An air hose runs along a robot's forearm and must be held there without drilling the casting. Two identical pieces close round the forearm; design that piece.

- Forearm: painted, Ø95 mm, straight for 13 mm to each side of the middle.
- Foam pads, 20 mm wide and 4 mm thick, lie between and are to be squeezed to 2.8 mm.
- The two pieces meet over spacers 4 mm long and Ø8 mm, centred 60.8 mm to each side of the forearm's axis, with M4 screws through them.
- Hose holder: a Ø14 mm stem with an M4 thread stands on the outside, midway between the spacers. Its screw's head, Ø7.6 mm and 2.2 mm high, lies inside.
- Load: a 50 N tug on the hose, 45 mm out from the inner face.
- Wet cleaning. Needed: 3,000 a year.

A strip bent to a half circle does the job with no tooling of its own but a turned former. The inside diameter follows from the pads: 95 + 2 × 2.8 = 100.6 mm. The width is 20 mm, the same as the pads.

The strip is 2 mm stainless steel, which needs no paint that the clamp could chafe. At each end an ear turns outward to 16 mm beyond the inner radius, with a Ø4.5 mm hole on the spacer's centre. The ear's inner face lies 2 mm from the parting plane, so two pieces meet on the 4 mm spacers, and these limit the squeeze on the foam however hard the screws are drawn. The ears' bends have a 2 mm inside radius, equal to the thickness.

A third Ø4.5 mm hole in the crown takes the holder's screw. Its head has about 0.45 mm to spare above the paint. The blank is cut by laser with its holes, its edges are rounded under abrasive brushes, the ears are bent, then the arc is wrapped round the former, which starts at Ø90 mm, as the strip springs open by a tenth or more, and is turned down until a trial piece comes out at 100.6 mm. Rolls would leave the strip straight next to the ears.

The ears end 18.8 mm out from the paint, where square corners could cut a hand that wipes the arm or is brushed by it. The blank's four corners therefore have a 5 mm radius, which leaves the spacers their full seat, and all its outer edges are rounded by 0.5 mm.

The part in build123d (millimetres):

```python
"""Root band. Half of a band, with an ear at each end and a hole for the holder in its crown."""

from collections import namedtuple
from math import radians, tan
from build123d import *

PITCH = {3: 0.5, 4: 0.7, 5: 0.8, 6: 1, 8: 1.25, 12: 1.75}
FINE_PITCH, GLAND_PITCH = 1, 1.5
TAP_DRILL = {3: 2.5, 4: 3.3, 5: 4.2, 6: 5, 8: 6.8, 12: 10.2}
CLEAR = {3: 3.4, 4: 4.5, 5: 5.5, 6: 6.6, 8: 9, 12: 13.5, 16: 17.5}
ROOT_D = 95
WAIST_D = 78
LINER_GAP = 2.8
BAND_D = {"Root": ROOT_D + 2 * LINER_GAP, "Waist": WAIST_D + 2 * LINER_GAP}
BAND_W, BAND_T, BAND_EAR, BAND_BOLT, EAR_GAP = 20, 2, 16, 10.5, 4
BAND_CORNER, BAND_EDGE = 5, 0.5  # radii of the ears' corners and of the outer edges, for hands that wipe the arm


def outline(points, plane=Plane.XZ):
    """A closed outline; a third number rounds that corner."""
    with BuildSketch(plane) as sketch:
        with BuildLine():
            Polyline(*[p[:2] for p in points], close=True)
        make_face()
        for x, y, radius in (p for p in points if len(p) == 3):
            fillet(sketch.vertices().sort_by_distance((x, y, 0))[0], radius)
    return sketch.sketch


def spin(points, face=Plane.XY, mode=Mode.ADD):
    """Revolves a half section (radius, height) about the normal of face."""
    revolve(outline(points, Plane(face.origin, x_dir=face.y_dir, z_dir=face.x_dir)), Axis(face.origin, face.z_dir), mode=mode)


Holes = namedtuple("Holes", "face spots kind d depth through", defaults=[False])
DRILL_POINT = 140


def thread_pitch(holes):
    return PITCH[holes.d] if holes.kind == "tap" else {"fine": FINE_PITCH, "gland": GLAND_PITCH}.get(holes.kind)


def pilot_hole(holes):
    """Diameter and depth of what is drilled before tapping or reaming."""
    if holes.kind == "tap":
        return TAP_DRILL[holes.d], holes.depth + 2 * PITCH[holes.d]
    if pitch := thread_pitch(holes):
        return holes.d - pitch, holes.depth + 2 * pitch
    if holes.kind == "ream":
        return holes.d - 0.2, holes.depth + 1
    return holes.d, holes.depth


def drill(*patterns):
    for holes in patterns:
        section = [(0, 0), (holes.d / 2, 0), (holes.d / 2, -holes.depth)]
        if holes.kind == "sink":  # it breaks the edge of a hole's mouth
            section[1] = (holes.d / 2 + holes.depth, 0)
        if holes.through or holes.kind in ("spot", "sink"):
            section += [(0, -holes.depth)]
        else:
            d, depth = pilot_hole(holes)
            section += [(d / 2, -holes.depth), (d / 2, -depth)] * (d < holes.d) + [(0, -depth - d / 2 / tan(radians(DRILL_POINT / 2)))]
        with BuildPart(mode=Mode.PRIVATE) as hole:
            spin(section)
        with Locations(*[holes.face.location * Pos(*spot) for spot in holes.spots]):
            add(hole.part, mode=Mode.SUBTRACT)


def sideways(y, z, way):
    """A face that looks toward +y (way 1) or -y (way -1); its own y points along z, the forearm's axis."""
    return Plane((0, y, z), x_dir=(-way, 0, 0), z_dir=(0, way, 0))


def band_ears(name):
    return [(side * (BAND_D[name] / 2 + BAND_BOLT), 0) for side in (-1, 1)]


name = "Root"

r, gap = BAND_D[name] / 2, EAR_GAP / 2
with BuildPart() as band:
    with BuildSketch() as side:
        Circle(r + BAND_T)
        Rectangle(2 * (r + BAND_EAR), 2 * (gap + BAND_T))
        Circle(r, mode=Mode.SUBTRACT)
        with Locations((0, gap)):
            Rectangle(4 * r, 2 * r, align=(Align.CENTER, Align.MAX), mode=Mode.SUBTRACT)
        for y, radius in ((gap + BAND_T, BAND_T), (gap, 2 * BAND_T)):
            fillet([v for v in side.vertices() if abs(v.Y - y) < 0.01 and abs(v.X) < r + 2.1 * BAND_T], radius)
    extrude(amount=BAND_W / 2, both=True)
    fillet(band.edges().filter_by(Axis.Y), BAND_CORNER)
    fillet(band.edges().filter_by(GeomType.CIRCLE), BAND_EDGE)  # it runs on along the straight edges between the arcs
    drill(Holes(sideways(r + BAND_T, 0, 1), [(0, 0), *band_ears(name)], "drill", CLEAR[4], r + BAND_T, True))

result = band.part
```
